The pilot's camera sits in the nose of a racing quadcopter and has to be adjustable fore and aft. You are to hold it between the two side plates.

Datum: the lens axis, at the camera body's front face. The body is 26 × 22 mm, with M2 threads 10 mm to each side of the axis; the 14 mm lens barrel points forward. The plates are 42 mm apart. An M2.5 screw passes through each, 10 mm ahead and 1 mm above the datum when the camera is fully forward, and slides 6 mm back. The plates' front edge is an arc of 18 mm radius, centred 1.5 mm ahead; stay inside it. Camera and lens weigh 12 g and may stop at 20 g. Quantity: 1,000 a year.

The load is only 0.012 × 196 = 2.4 N, so thin sheet will do. A U of 1 mm 5052 is cut on the laser and bent twice. This alloy takes the 1 mm inside radius without cracking, and at this volume it needs no tool of its own.

The web is 42 mm wide outside, so both ears lie flat on the plates and friction holds the setting. It is 20 mm high, with a 14.5 mm hole for the barrel and two 2.2 mm holes for the camera's screws.

The ears run 15 mm forward and taper to 12 mm, inside the plates' arc. One millimetre of sheet would give an M2.5 screw only about two threads, so each ear has a 4.2 mm hole for a clinch nut, drilled to size after bending. It keeps 2.9 mm of metal to the ear's end.

CAD program (CadQuery, mm):

```python
"""Camera bracket. A U of sheet: the web carries the camera, the ears take the screws that slide in the side plates.

The origin is the datum, with z forward, y up and x across. NOSE_CENTRE and CAMERA_PIVOT are (forward, up) from the
quadcopter's own origin, where the datum lies at (BRACKET_X, LENS_Z).
"""

import cadquery as cq

INNER_Y = 21  # half the gap between the plates
NOSE_CENTRE = (127.5, 31.5)
CAMERA_PIVOT = (136, 32.5)
M2_CLEAR = 2.2
LENS_Z = NOSE_CENTRE[1]
CAMERA_SCREWS = 20
BRACKET_T, BRACKET_R, BRACKET_X, BRACKET_H, BRACKET_HOLE, CLINCH_HOLE = 1, 1, 126, 20, 14.5, 4.2
BRACKET_EAR_H, BRACKET_EAR_END, BRACKET_ROOT = 12, 5, 4
BRACKET_REACH, BRACKET_RISE = CAMERA_PIVOT[0] - BRACKET_X, CAMERA_PIVOT[1] - LENS_Z

reach, rise, root = BRACKET_REACH, BRACKET_RISE, BRACKET_ROOT
low, high, top = rise - BRACKET_EAR_H / 2, rise + BRACKET_EAR_H / 2, reach + BRACKET_EAR_END

inside = (
    cq.Workplane("XY", origin=(0, 0, BRACKET_T))
    .box(2 * (INNER_Y - BRACKET_T), BRACKET_H, top, centered=(True, True, False))
    .edges("|Y and <Z")
    .fillet(BRACKET_R)
)
profile = (
    cq.Workplane("YZ")
    .polyline(
        [
            (-BRACKET_H / 2, 0),
            (BRACKET_H / 2, 0),
            (BRACKET_H / 2, root),
            (high, top),
            (low, top),
            (-BRACKET_H / 2, root),
        ]
    )
    .close()
    .moveTo(rise, reach)
    .circle(CLINCH_HOLE / 2)
    .extrude(INNER_Y, both=True)
)
bracket = (
    cq.Workplane("XY")
    .box(2 * INNER_Y, BRACKET_H, top, centered=(True, True, False))
    .edges("|Y and <Z")
    .fillet(BRACKET_R + BRACKET_T)
    .cut(inside)
    .intersect(profile)
    .faces("<Z")
    .workplane(origin=(0, 0, 0))
    .hole(BRACKET_HOLE)
    .pushPoints([(-CAMERA_SCREWS / 2, 0), (CAMERA_SCREWS / 2, 0)])
    .hole(M2_CLEAR)
)

result = bracket
```
